- This worm wheel stands still in the end joint of a robot thumb; the worm and its motor walk round it as the tip bends.
- Worm: module 0.6, single start, right-handed, 20° pressure angle, pitch diameter 7.2 mm, axis 9.0 mm from the wheel's. It starts at the thumb's back and travels 90° toward the tip.
- Torque: 2.2 N m at peak, held for long periods without motion.
- Shaft: a hexagon 5.5 mm across flats, a dry sliding fit. Two of its corners point along the thumb, so that one side faces the gripping side.
- Two sleeves, 8 mm in diameter, clamp the wheel between faces 6 mm apart.
- A ring magnet, 8 mm bore, 10 mm outside and 1 mm thick, is centred on one side.
- On the gripping side a cable guard, 4.8 mm wide and centred on the wheel's width, passes with its inner face 4.15 mm from the axis.
- Grease-lubricated, indoors. 200 a year.

Centre distance and module fix the teeth: 2 × (9.0 − 3.6) / 0.6 = 18. The peak torque puts 2.2 N m / 5.4 mm = 407 N on them, too much for bronze at this size, so the wheel is case-hardened 16MnCr5.

The toothed face is 5 mm wide and hollowed to the worm's shape. Each gap is what the worm sweeps, so the two touch along lines. The gaps are milled one by one, with fully rounded roots that spare the teeth.

The cable guard would hit a full rim of 6.2 mm radius. The worm never reaches that side, so a flat is cut there 4.0 mm from the axis. It leaves 0.15 mm to the guard and 1.25 mm of steel over the hexagon. At full bend its edge is 40° from the worm's centre, and the mesh reaches 39°. The magnet's hub, 7.9 mm in diameter, just stays whole. The magnet itself overhangs the flat, and lies beside the guard with 0.1 mm between them.

The model, in build123d:

```python
"""End wheel."""

import math
from functools import cache
from build123d import *

FAR = 60  # a cut that goes right through
PLAY = 0.1  # beside a moving piece
MODULE, PRESSURE_ANGLE, BACKLASH = 0.6, 20, 0.08
WORM_D = 7.2
LEAD = math.pi * MODULE  # at under 5 degrees: at rest the worm holds without power
SMALL_TEETH = 18
WHEEL_FACE, WHEEL_WIDTH, THRUST_HUB, MAGNET_HUB = 5, 6, 9, 7.9
THROAT_R, WHEEL_RIM = 4.5, 0.2  # the hollow in a wheel's tips, and how far its rim stands over it. The rim is chamfered by as much
GAP_ROOT, GAP_ROOT_R = WORM_D / 2 + 1.2 * MODULE, 0.42  # a wheel's root, from the worm's axis. It is fully rounded
END_WHEEL_FLAT = MAGNET_HUB / 2  # the worm never reaches the gripping side of the thumb's end wheel: a flat there makes room for the tip's lead
HEX = 5.5


def spot(axis, along, a, b):
    return Vector({"X": (along, a, b), "Y": (a, along, b), "Z": (a, b, along)}[axis])


def outline(axis, along, corners):
    """A closed sketch across an axis, from corners (a, b) or (a, b, radius)."""
    points, ends, edges = [spot(axis, along, *c[:2]) for c in corners], [], []
    for k, (corner, p) in enumerate(zip(corners, points)):
        back, on = (points[k - 1] - p).normalized(), (points[(k + 1) % len(points)] - p).normalized()
        r, half = corner[2] if len(corner) > 2 else 0, math.radians(back.get_angle(on)) / 2
        reach = r / math.tan(half)
        ends.append((p + back * reach, p + (back + on).normalized() * (r / math.sin(half) - r) if r else None, p + on * reach))
    for k, (start, middle, end) in enumerate(ends):
        if (start - ends[k - 1][2]).length > 1e-6:
            edges.append(Edge.make_line(ends[k - 1][2], start))
        if middle is not None:
            edges.append(Edge.make_three_point_arc(start, middle, end))
    return Face(Wire(edges))


def oblong(a0, a1, b0, b1, r=0):
    return [(a0, b0, r), (a1, b0, r), (a1, b1, r), (a0, b1, r)]


def hexagon(across, r=0, a=0, b=0):
    corner = across / math.sqrt(3)
    return [(a + corner * math.cos(k * math.pi / 3), b + corner * math.sin(k * math.pi / 3), r) for k in range(6)]


def pad(axis, start, end, corners, mode=Mode.ADD):
    extrude(outline(axis, start, corners), abs(end - start), dir=spot(axis, math.copysign(1, end - start), 0, 0), mode=mode)


def pocket(axis, start, end, corners):
    pad(axis, start, end, corners, Mode.SUBTRACT)


def turn(profile, mode=Mode.ADD):
    """Revolves (radius, z) about Z."""
    revolve(outline("Y", 0, profile), Axis.Z, mode=mode)


def wheel_pitch(teeth):
    return MODULE * teeth / 2


def throat(teeth):
    """The radius of a wheel's rim, and half the width of the hollow in it."""
    return wheel_pitch(teeth) + MODULE + WHEEL_RIM, math.sqrt(THROAT_R ** 2 - (THROAT_R - WHEEL_RIM) ** 2)


def gap_section(teeth, z):
    """The gap that the worm, right-handed and thicker by the backlash, sweeps out of a wheel at z, with a round root under it. It looks toward +Y."""
    pitch, slope = wheel_pitch(teeth), math.tan(math.radians(PRESSURE_ANGLE))
    centres = pitch + WORM_D / 2
    root, swept, foot = (centres - math.sqrt(reach ** 2 - z ** 2) for reach in (GAP_ROOT, WORM_D / 2 + MODULE, GAP_ROOT - GAP_ROOT_R / 2))

    def skew(y):
        return LEAD * math.atan2(z, y) / (2 * math.pi)

    def flank(r, side):
        sunk = max(math.hypot(centres - r, z) - GAP_ROOT + GAP_ROOT_R, 0)
        angles = [side * skew(centres - r) / pitch + math.sqrt(GAP_ROOT_R ** 2 - sunk ** 2) / r]
        for a in (math.acos(swept / r) * k / 100 for k in range(-100, 101)):
            y = centres - r * math.cos(a)
            thread = side * ((LEAD / 2 + BACKLASH) / 2 - (math.hypot(y, z) - WORM_D / 2) * slope) + skew(y)
            angles.append(side * (a + (thread - r * math.sin(a)) / pitch))
        return Vector(-r * math.sin(side * max(angles)), r * math.cos(max(angles)), z)

    left, right = ([flank(foot + (throat(teeth)[0] + PLAY - foot) * (k / 6) ** 1.2, side) for k in range(7)] for side in (1, -1))
    bottom = Vector(0, root, z).rotate(Axis.Z, math.degrees(skew(centres - root) / pitch))
    return Wire([Edge.make_spline(left, parameters=list(range(7))), Edge.make_line(left[-1], right[-1]), Edge.make_spline(right[::-1], parameters=list(range(7))),
                 Edge.make_three_point_arc(right[0], bottom, left[0])])


@cache
def wheel(teeth):
    (rim, hollow), face, half = throat(teeth), WHEEL_FACE / 2, WHEEL_WIDTH / 2
    gap = Solid.make_loft([gap_section(teeth, (face + PLAY) * k / 3) for k in range(-3, 4)])
    with BuildPart() as gear:  # of hardened steel: bronze teeth of this size would not hold the grip
        turn([(0, -half), (THRUST_HUB / 2, -half), (THRUST_HUB / 2, -face), (rim - WHEEL_RIM, -face), (rim, WHEEL_RIM - face),
              (rim, face - WHEEL_RIM), (rim - WHEEL_RIM, face), (MAGNET_HUB / 2, face), (MAGNET_HUB / 2, half), (0, half)])
        Torus(rim - WHEEL_RIM + THROAT_R, THROAT_R, rotation=(0, 0, 90), mode=Mode.SUBTRACT)
        with PolarLocations(0, teeth):
            add(gap, mode=Mode.SUBTRACT)
        pocket("Z", -FAR, FAR, hexagon(HEX))
    return gear.part


with BuildPart() as gear:
    add(wheel(SMALL_TEETH))
    pocket("Z", -FAR, FAR, oblong(-FAR, FAR, -FAR, -END_WHEEL_FLAT - PLAY / 2))

result = gear.part
```
